Under the deck of a granulator a limit switch watches the tip of the screw that locks the door. Design the mount that holds the switch to the deck's underside and also carries its sheet-metal shield. 150 are needed a year.

Datum: the tip of the screw when fully home. Its axis runs front to rear, 35 below the deck.
- The switch is 30 high and centred on the axis. Two M4 x 40 screws pass up through it, 28 behind the datum and 10 to each side.
- The shield is 3 mm sheet. Its inner face stands 20 to the right of the axis, its upper edge is 3 below the deck, and its two M5 x 10 screws lie 40 and 57 behind the datum, 10 below the deck.
- A door part sweeps up to the datum, and a castor's plate starts 95 behind it. An M6 screw comes through the deck 70 behind the datum and 7 to the right of the axis.
- The switch must be replaceable from below. It sees only its plunger's spring, vibration and knocks.

The switch has to meet the screw on its axis, 35 mm below the deck. Half the switch takes 15 of that, so a solid block 20 thick fills the rest. No bracket is needed, and nothing can bend out of line.

The block is 40 wide, centred on the axis, so its right side is just where the shield's inner face belongs. It can therefore be cut from standard 40 x 20 flat bar: one saw cut at 50 mm, then drilling and tapping. It is welded under the deck, from 15 to 65 behind the screw's tip, clear of the door part and the castor's plate. The weld runs along its front end and left side only: the hole of the deck's M6 screw starts 2 behind its rear end, and on the right a weld of more than 3 would hold off the shield.

Two M4 holes go 14 deep into the underside. The 40 mm screws use 10 of that after passing the switch. Two M5 holes go 12 deep into the right side, at half the block's height, where the shield's screws need 7. Blind holes are enough, and once the shield is off, the switch comes off from below with a hex key.

The part in build123d (millimetres):

```python
"""Switch pad. The origin is the tip of the screw when fully home; x points down, y to the right and z to the front."""

from build123d import *

UP = (0, 0, 1)
DOWN = (0, 0, -1)
RIGHT = (1, 0, 0)
FRONT = (0, -1, 0)
BACK = (0, 1, 0)
CUT = Mode.SUBTRACT


def at(x, y, z, way=UP):
    """A place on a face, its z axis pointing out of the work."""
    return Location(Plane((x, y, z), x_dir=Vector(BACK).cross(Vector(way)) if way[0] or way[2] else RIGHT, z_dir=way))


def within(frame, places):
    return [frame * place for place in places]


def raised(places, by):
    return [place * Pos(0, 0, by) for place in places]


def block(x0, x1, y0, y1, z0, z1, mode=Mode.ADD):
    with Locations(((x0 + x1) / 2, (y0 + y1) / 2, (z0 + z1) / 2)):
        Box(abs(x1 - x0), abs(y1 - y0), abs(z1 - z0), mode=mode)


def drill(places, d, depth, pointed=False):
    with Locations(*places):
        Cylinder(d / 2, depth, align=(Align.CENTER, Align.CENTER, Align.MAX), mode=CUT)
        if pointed:
            with Locations((0, 0, -depth)):
                Cone(0, d / 2, 0.3 * d, align=(Align.CENTER, Align.CENTER, Align.MAX), mode=CUT)


WALL = 3
UNDER = 135
CATCH_THICK = 20
INTERLOCK_X = 251
INTERLOCK_Z = 100
INTERLOCK_LENGTH = 60
SWITCH_HALF = 15
SWITCH_HOLES = [at(SWITCH_HALF, y, -28, RIGHT) for y in (-10, 10)]
INTERLOCK_TIP, SWITCH_PAD_HALF = INTERLOCK_LENGTH - CATCH_THICK, 20
DOOR_SWITCH = Location(Plane((INTERLOCK_X, INTERLOCK_TIP, INTERLOCK_Z), x_dir=DOWN, z_dir=FRONT))
SHIELD_X = INTERLOCK_X + SWITCH_PAD_HALF + WALL
SHIELD_SCREWS = [at(SHIELD_X, y, UNDER - 10, RIGHT) for y in (80, 97)]

thick = UNDER - INTERLOCK_Z - SWITCH_HALF
with BuildPart() as part:
    block(-SWITCH_HALF - thick, -SWITCH_HALF, -SWITCH_PAD_HALF, SWITCH_PAD_HALF, -65, -15)
    drill(raised(SWITCH_HOLES, -2 * SWITCH_HALF), 4, 14)
    drill(within(DOOR_SWITCH.inverse(), SHIELD_SCREWS), 5, WALL + 12)

result = part.part
```
